Spinning blades under a robotic mower need a guard that lets grass in and keeps fingers out. It is fixed to the motor's cup and moves up and down with it. Depths are below the cup's underside, on the motor's axis.

- Fixing: three M4 threads on a 38 mm circle. Between them sit three motor screw heads, 8 mm across.
- A seal boss, 22 mm across, hangs down 3.5 mm.
- Outside a radius of 27 mm, leave 1.5 mm under the cup for a rubber flange.
- Just above the flange, the cup and its rubber bellows stay within a radius of 55 mm. Beyond it, fixed parts come down to 2.5 mm above the cup's underside at the highest cut.
- The blade tips sweep a radius of 101.5 mm at a depth of 30 mm. Screw heads under them reach 33 mm.
- Fixed parts surround the guard from a radius of 117.5 mm.
- Grass enters ahead and leaves behind. A 12 mm test finger must not reach the blades from any side.
- It meets stones and wet clippings.

Make 50,000 a year.

Because the guard travels with the blades, its skirt can end just below them at every height. The edge lies 36 mm down, 6 mm under the blades and 3 mm under the screw heads. The skirt's inner radius of about 109 mm leaves 8 mm beyond the tips.

Grass has to pass, so the skirt is a comb ahead and behind, with 19 slots in each. They are 8 mm wide at the top and 7 mm at the edge, too narrow for the finger. A thin upright fin backs each tooth against stones and reaches a radius of 116.5 mm. The sides stay closed.

The underside is open, and there the guard alone doesn't keep the finger out. At the highest cut its edge stands 69 mm off the ground, and a finger slipped under it and tilted up by only 15 degrees touches the blades 22 mm inside the skirt. A flatter one touches them further in. The mower's body and fixed skirts beside the guard must keep hands away. Try the finger on the whole mower, at every height of cut, before the mould is made.

The top is a 3 mm plate with 12 radial ribs. Only its centre, to a radius of 26.5 mm, rises to touch the cup, which leaves the 1.5 mm gap for the rubber. Holes clear the seal boss and the motor screws.

PP-GF30 is stiff and takes up no water, but it breaks at about 3% strain, so a hard stone can crack a tooth. One lost tooth leaves a gap of about 20 mm, which lets the finger in. Strike the teeth of the first mouldings, cold ones too, and have the owner change a guard that has lost one. The slots run out through the lower edge, so the mould forms them without slides.

The model, in CadQuery:

```python
"""Disc guard. It rides with the disc, so that its skirt ends under the blades at every height of cut. The grass passes through its two combs, and a finger doesn't.

z = 0 lies at the underside of the blades, and the cup's underside at z = 30. The mower's nose points to -x."""

import math
import cadquery as cq

WALL = 3
DRAFT = 1
SQUEEZED = 1.5
CUP_Z = 30
MOTOR_BOLT_R = 19
GUARD_R = 113
GUARD_LOW = -6
COMB_SLOTS, COMB_PITCH, COMB_GAP, COMB_ROOT = 19, 7, 8, 104  # ahead and behind; the pitch is an angle
COMB_FIN_R, COMB_FIN_THICK = 116.5, 2.8  # a fin backs each tooth


def ring(radius, count, start=0):
    """Places evenly spaced on a circle."""
    return [(radius * math.cos(a), radius * math.sin(a)) for a in (math.radians(start + 360 * k / count) for k in range(count))]


MOTOR_SCREWS = ring(MOTOR_BOLT_R, 3)
GUARD_SCREWS = ring(MOTOR_BOLT_R, 3, 60)


def outline(*corners):
    """A closed sketch through corners (u, v), or (u, v, radius) where they are rounded."""
    sketch = cq.Sketch().polygon([corner[:2] for corner in corners + corners[:1]])
    for u, v, *radius in corners:
        if radius:
            sketch = sketch.vertices(cq.selectors.NearestToPointSelector((u, v, 0))).fillet(radius[0]).reset()
    return sketch


def turned(*corners):
    """A half section (radius, z), revolved about z."""
    return cq.Workplane("XZ").placeSketch(outline(*corners)).revolve(360, (0, 0, 0), (0, 1, 0))


def bosses(spots, root, tip, diameter, draft=DRAFT):
    """Round features that have this diameter at their tip and widen upward to their root."""
    wide = diameter / 2 + (root - tip) * math.tan(math.radians(draft))
    cone = cq.Solid.makeCone(diameter / 2, wide, root - tip)
    return cq.Workplane("XY", origin=(0, 0, tip)).pushPoints(spots).eachpoint(lambda loc: cone.moved(loc), True)


def round_combs(shape, count):
    """So many copies of a shape in each comb."""
    return cq.Compound.makeCompound([
        shape.val().rotate(cq.Vector(0, 0, 0), cq.Vector(0, 0, 1), end + (k - (count - 1) / 2) * COMB_PITCH)
        for end in (0, 180) for k in range(count)
    ])


def disc_guard_outside():
    top = CUP_Z - SQUEEZED
    side = (
        cq.Workplane("XZ")
        .placeSketch(outline((92, GUARD_LOW), (COMB_FIN_R, GUARD_LOW), (COMB_FIN_R - 1, 12, 12), (101, top + 1, 8), (92, top - 1)))
        .extrude(10, both=True)
    )
    fin = (
        cq.Workplane("XY", origin=((90 + COMB_FIN_R + 1) / 2, 0, GUARD_LOW))
        .rect(COMB_FIN_R + 1 - 90, COMB_FIN_THICK)
        .extrude(top + 1 - GUARD_LOW, taper=0.5)
        .intersect(side)
    )
    ribs = (
        cq.Workplane("XY", origin=(0, 0, top - 1))
        .polarArray((60 + 88) / 2, 0, 360, 12)
        .rect(88 - 60, 2)
        .extrude(4.5, taper=0.5)
    )
    return (
        turned((0, GUARD_LOW), (GUARD_R + 0.5, GUARD_LOW), (GUARD_R, 5, 6), (97.6, top, 14), (27, top), (26.5, CUP_Z), (0, CUP_Z))
        .union(ribs)
        .union(round_combs(fin, COMB_SLOTS - 1))
    )


under = CUP_Z - SQUEEZED - WALL
hollow = turned((0, GUARD_LOW), (GUARD_R - 3.4, GUARD_LOW), (GUARD_R - 4, 4.6, 3), (96, under, 11), (0, under))

# the slots narrow downward
slot = (
    cq.Workplane("YX", origin=(COMB_ROOT + 10, 0, 22))
    .placeSketch(cq.Sketch().rect(COMB_GAP, 20).vertices().fillet(1.5).reset())
    .extrude(22 - (GUARD_LOW - 1), taper=DRAFT)
)

result = (
    disc_guard_outside()
    .cut(hollow)
    .cut(round_combs(slot, COMB_SLOTS))
    .cut(bosses([(0, 0)], CUP_Z + 1, under - 1, 22.4))
    .cut(bosses(MOTOR_SCREWS, CUP_Z + 1, under - 1, 9))
    .cut(bosses(GUARD_SCREWS, CUP_Z + 1, under - 1, 4.4))
)
```
